Needed: an adapter between a monitor and the mast of an outdoor robot, one a year.
- Mast: 30 mm wide, with a slot up its middle that takes M5 nuts at any height.
- Monitor: 0.62 kg, 292 x 134 mm and 18 mm thick, with a flat back. VESA 75: four M4 threads, 7 mm deep, on a 75 mm square.
- The monitor is centred on the mast, and its back lies flat on the adapter.
- Kerb shocks reach 2.4 g. The monitor must not turn on the mast.
- The monitor's screws are M4 x 10 and must not bottom in their threads.
- It stands in rain and sun, with the adapter partly in view from the front.

A flat plate does the whole job, since mast and monitor are both flat and parallel. It is laser-cut from 5 mm 6061, countersunk and anodised against weather.

The monitor's back lies on the plate, so the mast screws must be flush. There are two M5 countersunk screws, 40 mm apart up the slot, so the plate can't turn as it could on one. Each countersink is 11.4 mm wide and about 3 mm deep, which leaves 2 mm of metal under it. A 3 mm plate would have none.

The monitor's M4 screws come from the mast's side through 4.5 mm holes. With 5 mm of plate, 5 mm of thread goes into the 7 mm holes. Their heads stand well clear of the 30 mm mast. The plate is 100 mm high, 100 mm wide at the top and 156 mm at the bottom. The load doesn't need the extra width there.

The part in CadQuery (millimetres):

```python
"""Monitor plate."""

import cadquery as cq

VESA = 75
MAST_PLATE_T = 5
CLEAR = {3: 3.4, 4: 4.5, 5: 5.5, 6: 6.6, 8: 9}

MONITOR_PLATE_SCREWS = (-20, 20)

plate = (
    cq.Workplane("XY")
    .polyline([(78, -50), (50, 50), (-50, 50), (-78, -50)])
    .close()
    .extrude(MAST_PLATE_T)
    .edges("not(#Z)")
    .fillet(6)
    .faces(">Z")
    .workplane(origin=(0, 0, MAST_PLATE_T))
    .rarray(VESA, VESA, 2, 2)
    .hole(CLEAR[4])  # VESA 75
    .faces(">Z")
    .workplane(origin=(0, 0, MAST_PLATE_T))
    .pushPoints([(0, y) for y in MONITOR_PLATE_SCREWS])
    .cskHole(CLEAR[5], 11.4, 90)
)

result = plate
```
